- Splits the flow from a drone's pesticide tank to two pumps, and houses the filter ahead of them.
- Origin: where the axes cross. Tank above (+z), a filter window below (-z), pumps at ±x.
- Each neighbour ends in a 40 mm round stub whose face lies 35.5 mm from the origin. A swivel nut, M48 x 2, draws it in.
- Seal at each: an O-ring, 35 x 2 mm.
- Filter: cartridge 86 mm long and 22 mm across, with a 31.1 mm rim at its top. It stands in the window, 53.5 mm below the origin, and comes out downward. Liquid enters it from above and leaves through its side.
- The pumps, under 0.5 kg each, hang on it.
- Under 0.1 bar; wettable powders and solvents.
- 3,000 a year.

Polypropylene stands the chemicals, and 3,000 a year suits injection moulding with a core from each mouth.

All four mouths are alike, so one nut and one O-ring serve everywhere. Each is a 40.3 mm socket that centres the stub. A 35 mm lip, 1.5 mm high, stands in its floor: the O-ring lies round it, and the stub stops on it. The ring is therefore squeezed from 2 to 1.5 mm however hard the nut is turned. Outside, 11 mm of each end carries the M48 thread, and the wall under the thread is about 2.5 mm.

The lower bore runs almost straight up to a narrow ledge at z = 33.3, 0.8 mm above the filter's rim. Liquid has to enter the cartridge there, so dirt collects inside it and comes out with it. The side bores taper 5° to release their cores. The ledge is under 1 mm wide and clear of the rim, so flash on it lets no dirt past, but flash bent downward would take up some of the 0.8 mm.

The 0.8 mm over the rim is for scatter. Manifold and window put 86.8 mm of polypropylene round an 86 mm cartridge, and mouldings of that length scatter by about 0.3 mm either way, the cartridge by as much again. A short pair round a long cartridge still leaves 0.2 mm. With only 0.2 mm over the rim to begin with, such a pair would jam the cartridge against the ledge up to 0.4 mm before the window reached its lip. The lower O-ring would then keep only 0.1 mm of its 0.5 mm squeeze, and could leak. The ledge's opening is 29.8 mm. The rim, 31.1 mm in a 31.5 mm bore, holds back all but fine dirt.

The model, in FreeCAD:

```python
"""Manifold. A cross: the tank above, the filter window below, a pump at each side. The lip in each mouth centres its O-ring and sets the squeeze."""

import FreeCAD as App
import Part
from FreeCAD import Vector
from math import radians, tan

X = Vector(1, 0, 0)
Z = Vector(0, 0, 1)
UNION_D = 48
UNION_L = 11
UNION_GAP = 1.5
PORT = 34
PORT_BORE = 32
PORT_END = PORT + 8
UNION_STUB = 40
LIP_D, WINDOW_DEPTH, FILTER_L = 35, 18, 86


def both_ways(half):
    """The upper half of a profile, followed by its mirror image below."""
    return half + [(r, -z) for r, z in reversed(half)]


def rod(d, start, end, draft):
    run = end - start
    return Part.makeCone(d / 2, d / 2 - run.Length * tan(radians(draft)), run.Length, start, run)


def turned(profile):
    """A profile of (radius, z) revolved about z."""
    points = [Vector(r, 0, z) for r, z in profile]
    face = Part.Face(Part.makePolygon(points + points[:1]))
    return face.revolve(Vector(0, 0, 0), Z, 360)


PORT_MOUTH = [(UNION_STUB / 2 + 0.7, PORT_END), (UNION_STUB / 2 + 0.25, PORT_END - 0.8), (UNION_STUB / 2 + 0.15, PORT), (LIP_D / 2, PORT),
              (LIP_D / 2, PORT + UNION_GAP), (0, PORT + UNION_GAP)]


def manifold_bore(way):
    """The bore from below runs up to a ledge, 0.8 above the filter's rim: more than mouldings and cartridge scatter."""
    mouth, ledge = way * (PORT + UNION_GAP), Z * (FILTER_L + 0.8 - WINDOW_DEPTH - UNION_GAP - PORT)
    if way.x:
        return rod(PORT_BORE + 1, mouth, Vector(0, 0, 0), 5)
    return rod(PORT_BORE + 1, mouth, ledge, 36 if way.z > 0 else 0.65)


end = [(UNION_D / 2, PORT_END - UNION_L), (UNION_D / 2, PORT_END), *PORT_MOUTH]
port = turned(both_ways([(18.5, PORT_END - UNION_L - 1), *end]))
branch = turned([(16.5, 0)] + both_ways([(18.3, PORT_END - UNION_L - 1), *end]))
part = port.fuse(branch.rotated(Vector(0, 0, 0), Vector(0, 1, 0), 90))
for way in (Z, Z * -1, X, X * -1):
    part = part.cut(manifold_bore(way))

result = part
Part.show(result)
```
